When a press brake's falling ram nears the sheet, a limit switch must change it to pressing speed, and stay operated right down to the bottom.

The ram carries an upright 14 mm rod. Your part sits on it and trips the switch. Datum: the rod's axis; y forward, x toward the machine's middle.

- Switch lever: pivot at y = -82, 58 mm long, pointing forward at rest, tripped when pushed down 30°. Its roller is 18 mm across and lies from x = -3 to -11.
- A second switch's roller, from x = 3 to 11, reaches forward to y = -15 at rest and must not be touched.
- The ram's face is at y = 21.
- Beside the rod's upper end a round steel seat stands on the ram, 100 mm across, its axis at x = 48.5, y = 46. The block must clear it.

The fitter sets the tripping height. At the highest setting the ram travels another 104 mm. It falls at 70 mm/s. 300 a year.

The part is a block that slides on the rod, with a cam on one side only. It is milled from C45, which stands up to the roller, and blackened.

With the lever down 30°, the roller's front lies at -82 + 58 cos 30° + 9 = -22.8 mm. That is the height of the cam's flat. The cam is 10 mm wide, from x = -3 to -13, under its own roller. The rest of the block ends at y = -13, which passes the other roller with 2 mm to spare. Its back ends at y = 10, where the inner corner clears the round seat by 0.6 mm.

The block is 120 mm long. A 7 mm ramp at each end leads the roller on and off, and leaves 106 mm of flat for the 104 mm of travel. A 14 mm bore fits the rod, and an M6 set screw from the outer side holds the height.

The model, in build123d:

```python
"""Speed dog. The flat of its cam holds a switch's roller at the tripping angle."""

import math
from build123d import *

SWITCH_Y = -128
LEVER_L = 58
LEVER_TRIP = 30
DOG_Y = -46
DOG_LS = (120, 36)
DOG_HALF, DOG_BACK, DOG_RAMP, CAM_OFF, CAM_SIDES = 13, 10, 7, 3, (-1, 1)  # of DOG_LS and CAM_SIDES this part takes the first; its cam lies on the outer side of the levers' plane, clear of the other switch's roller
CUT = Mode.SUBTRACT
WAY = {"x": (1, 0, 0), "y": (0, 1, 0), "z": (0, 0, 1), "-x": (-1, 0, 0), "-y": (0, -1, 0), "-z": (0, 0, -1)}
CENTRE = [(0, 0)]


def across(axis, where):
    return {"x": Plane.YZ.offset(where), "y": Plane.XZ.offset(-where), "z": Plane.XY.offset(where)}[axis]


def outline(corners):
    """A sketch through corners (u, v) or (u, v, radius)."""
    if sum(a[0] * b[1] - b[0] * a[1] for a, b in zip(corners, [*corners[1:], corners[0]])) < 0:
        corners = corners[::-1]
    with BuildSketch() as sketch:
        Polygon(*[c[:2] for c in corners], align=None)
        for u, v, radius in (c for c in corners if len(c) == 3 and c[2]):
            fillet(sketch.vertices().sort_by_distance((u, v, 0))[0], radius)
    return sketch.sketch


def prism(axis, section, start, end, mode=Mode.ADD):
    section = outline(section) if isinstance(section, list) else section
    extrude(across(axis, min(start, end)) * section, abs(end - start), dir=WAY[axis], mode=mode)


def block(x0, x1, y0, y1, z0, z1, mode=Mode.ADD):
    with Locations(((x0 + x1) / 2, (y0 + y1) / 2, (z0 + z1) / 2)):
        Box(abs(x1 - x0), abs(y1 - y0), abs(z1 - z0), mode=mode)


def boss(axis, d, start, end, places=CENTRE, mode=Mode.ADD):
    with BuildSketch() as rounds:
        with Locations(*places):
            Circle(d / 2)
    prism(axis, rounds.sketch, start, end, mode)


def bore(axis, d, start, end, places=CENTRE):
    boss(axis, d, start, end, places, CUT)


length = DOG_LS[0]
side = CAM_SIDES[0]

face, end = SWITCH_Y + LEVER_L * math.cos(math.radians(LEVER_TRIP)) + 9 - DOG_Y, length / 2
with BuildPart() as dog:
    block(-DOG_HALF, DOG_HALF, -DOG_HALF, DOG_BACK, -end, end)
    prism("x", [(-DOG_HALF, -end), (-DOG_HALF, end), (face, end - DOG_RAMP), (face, DOG_RAMP - end)], side * CAM_OFF, side * DOG_HALF)
    bore("z", 14, -end, end)
    bore("x", 6, -DOG_HALF, 0)

result = dog.part
```
